An instructor carries a drone's battery to the aircraft on this part and slides it in. Datum: its underside, at the battery's centre, with the door toward +y.

- Battery: 152 × 244 × 62 mm, 5 kg, with leads from the middle of its +y end; held by two 25 mm straps, on 2 mm rubber, with 2 mm rubber pads between its ends and the sled's stops.
- Rails: grooves 3 mm high and 5.4 mm deep, faces at x = ±82, blind ends at y = -118.
- Two sprung 6 mm pins rise from the floor at (±16, 112) and end 2.5 mm above the datum. The right one (x = 16) must lock it fully in; the left one (x = -16) must stop it after 148 mm of travel.
- Handle: a 16 mm bar, 156 mm long, tapped M5 in both ends, beyond the battery. The load may be held level by it alone.
- 500 a year, used outdoors.

Held level by the handle, about 5.5 kg hangs 190 mm from the hand, or 10 N m. The middle behind the battery must stay open for the fingers, as the bar would lie only 4.5 mm above the sheet, so only two narrow strips reach the handle. Left flat, 16.5 mm wide, they would see about 300 MPa and fold. I bend their edges up into walls 26 mm high, which also take the handle's screws. The flat sheet just before the walls then averages about 30 MPa; its peak, which I put at 120, is still to be tested.

The handle needs two screws in each end. The 10 N m acts about the bar's own axis, 5 N m at each end, and one stainless M5 screw, which clamps with about 4 kN, holds the end face with only some 4.6 N m of friction. The bar could turn and let the battery swing down. So each wall has two 4.5 mm holes, 8 mm apart along the sled, for M4 x 12 button screws. Even if friction fails, the bar turns no further than their play in the holes, and each screw then takes about 630 N in shear, which it bears easily. I ask the handle's designer for two M4 threads in each end of the bar in place of the M5, 8 mm apart and 12 mm deep, with all four in one plane.

It is one laser-cut piece of 2.5 mm 5052, which takes tight bends without cracking. Three more tabs, 18 mm high, keep the battery from sliding: one as wide as the battery in front and two at the rear, either side of the leads.

A 6.8 mm hole takes the locking pin. A short slot on the left meets the other pin after 148 mm. The straps pass through four slots each and lie on top of the sheet between the inner ones, so neither pin can catch them.

CAD program (build123d, mm):

```python
"""Battery sled. The battery is strapped to it on the bench. It is pushed in over the latches' bevels until the right pin springs into its hole; drawn out, it stops where the left pin meets the end of its slot."""

from build123d import *

BATTERY, BATTERY_PAD_T = (152, 244, 62), 2
STRAP_Y = 55
STRAP_W = 25
STRAP_T = 1.5
STRAP_INNER_X = 28  # between these slots the straps lie on top of the sled, out of the latches' way
SLED_W, SLED_T, SLED_BEND, SLED_TAB_H, SLED_TABS = 174, 2.5, 2.5, 18, (32, 56)
SLED_SIDE, SLED_SIDE_H, SLED_RELIEF = (86, 202), 26, 8  # the side walls that carry the handle, from y to y
HANDLE_L = 156
HANDLE_Y = 190
HANDLE_Z = 15
HANDLE_SCREW_PITCH = 8  # two M4 screws in each end keep the bar from turning under the battery's weight
LATCH_X, LATCH_Y = 16, 112  # the right latch locks the sled, the left one is its out-stop
LATCH_PIN = 6
LATCH_PLAY = 0.4
SLED_TRAVEL, OUT_STOP_SLOT = 148, 20  # at the out-stop 110 mm of the sled's edges are still in the rails, and the pack's middle lies at the door


def outline(points, radius=0.0, inset=0.0):
    """A polygon with rounded corners, set in from the given points."""
    with BuildSketch() as sketch:
        area = sum(a[0] * b[1] - a[1] * b[0] for a, b in zip(points, points[1:] + points[:1]))
        Polygon(*(points if area > 0 else points[::-1]), align=None)
        if inset:
            offset(amount=-inset, kind=Kind.INTERSECTION)
        if radius:
            fillet(sketch.vertices(), radius)
    return sketch.sketch


LATCHES = [(side * LATCH_X, LATCH_Y) for side in (1, -1)]
SLED_END = BATTERY[1] / 2 + 0.5 + BATTERY_PAD_T - SLED_BEND  # where the bends of its stops begin
SLED_WING = SLED_END - 4  # where the edges that run in the rails end
SLED_FLOOR = HANDLE_L / 2 - SLED_BEND  # where the bends of its side walls begin
SLED_STOPS = [(-BATTERY[0] / 2, BATTERY[0] / 2, -1), (*SLED_TABS, 1), (-SLED_TABS[1], -SLED_TABS[0], 1)]


def sled_flat():
    """The flat part of the sled, up to the bends of its stops and side walls."""
    wing_end, hole = SLED_SIDE[0] - SLED_RELIEF, LATCH_PIN + 2 * LATCH_PLAY
    with BuildSketch() as flat:
        with Locations((0, (wing_end - SLED_WING) / 2)):
            RectangleRounded(SLED_W, wing_end + SLED_WING, 4)
        Rectangle(2 * SLED_FLOOR, SLED_SIDE[1], align=(Align.CENTER, Align.MIN))
        with Locations((0, SLED_END)):
            Rectangle(2 * (SLED_TABS[1] + SLED_RELIEF), SLED_SIDE[1], align=(Align.CENTER, Align.MIN), mode=Mode.SUBTRACT)
        # reliefs beside the bends of the rear stops, and between wings and side walls
        reliefs = [(SLED_TABS[0] - SLED_RELIEF / 2, SLED_END), (SLED_TABS[1] + SLED_RELIEF / 2, SLED_END), (SLED_FLOOR, wing_end + SLED_RELIEF / 2)]
        with Locations([(side * x, y) for side in (-1, 1) for x, y in reliefs]):
            Circle(SLED_RELIEF / 2, mode=Mode.SUBTRACT)
        for x0, x1, side in SLED_STOPS:
            add(outline([(x0, 0), (x1, 0), (x1, side * SLED_END), (x0, side * SLED_END)]))
        with Locations(LATCHES[0]):
            Circle(hole / 2, mode=Mode.SUBTRACT)
        with Locations((LATCHES[1][0], LATCH_Y - SLED_TRAVEL + LATCH_PLAY + OUT_STOP_SLOT / 2)):
            SlotCenterToCenter(OUT_STOP_SLOT, hole, rotation=90, mode=Mode.SUBTRACT)
        for span in (BATTERY[0] + STRAP_T, 2 * STRAP_INNER_X):
            with GridLocations(span, 2 * STRAP_Y, 2, 2):
                SlotOverall(STRAP_W + 7, 5, rotation=90, mode=Mode.SUBTRACT)
    return flat.sketch


def sled_side():
    """A side wall above its bend: x runs along the sled, y up the wall."""
    foot = SLED_BEND + SLED_T
    with BuildSketch() as side:
        with Locations((SLED_SIDE[0], 0)):
            Rectangle(SLED_SIDE[1] - SLED_SIDE[0], SLED_SIDE_H - foot, align=Align.MIN)
        fillet(side.vertices().group_by(Axis.Y)[-1], 8)
        with Locations([(HANDLE_Y + way * HANDLE_SCREW_PITCH / 2, HANDLE_Z - foot) for way in (-1, 1)]):
            Circle(4.5 / 2, mode=Mode.SUBTRACT)
    return side.sketch


def sled_bend(height=0):
    """The section of a bend toward +y, and of the tab that rises from it to this height."""
    outer = SLED_BEND + SLED_T
    with BuildSketch(Plane.YZ) as bend:
        with Locations((0, outer)):
            Circle(outer)
            Circle(SLED_BEND, mode=Mode.SUBTRACT)
        Rectangle(outer, outer, align=Align.MIN, mode=Mode.INTERSECT)
        if height:
            with Locations((SLED_BEND, outer)):
                Rectangle(SLED_T, height - outer, align=Align.MIN)
    return bend.sketch


with BuildPart() as sled:
    extrude(sled_flat(), SLED_T)
    for x0, x1, side in SLED_STOPS:
        extrude(Pos((x0 + x1) / 2, side * SLED_END) * Rot(0, 0, 90 - 90 * side) * sled_bend(SLED_TAB_H), (x1 - x0) / 2, both=True)
    for side in (1, -1):
        extrude(Pos(side * SLED_FLOOR, sum(SLED_SIDE) / 2) * Rot(0, 0, -90 * side) * sled_bend(), (SLED_SIDE[1] - SLED_SIDE[0]) / 2, both=True)
        extrude(Pos(side * HANDLE_L / 2, 0, SLED_BEND + SLED_T) * (Plane.YZ * sled_side()), SLED_T, dir=(side, 0, 0))

result = sled.part
```
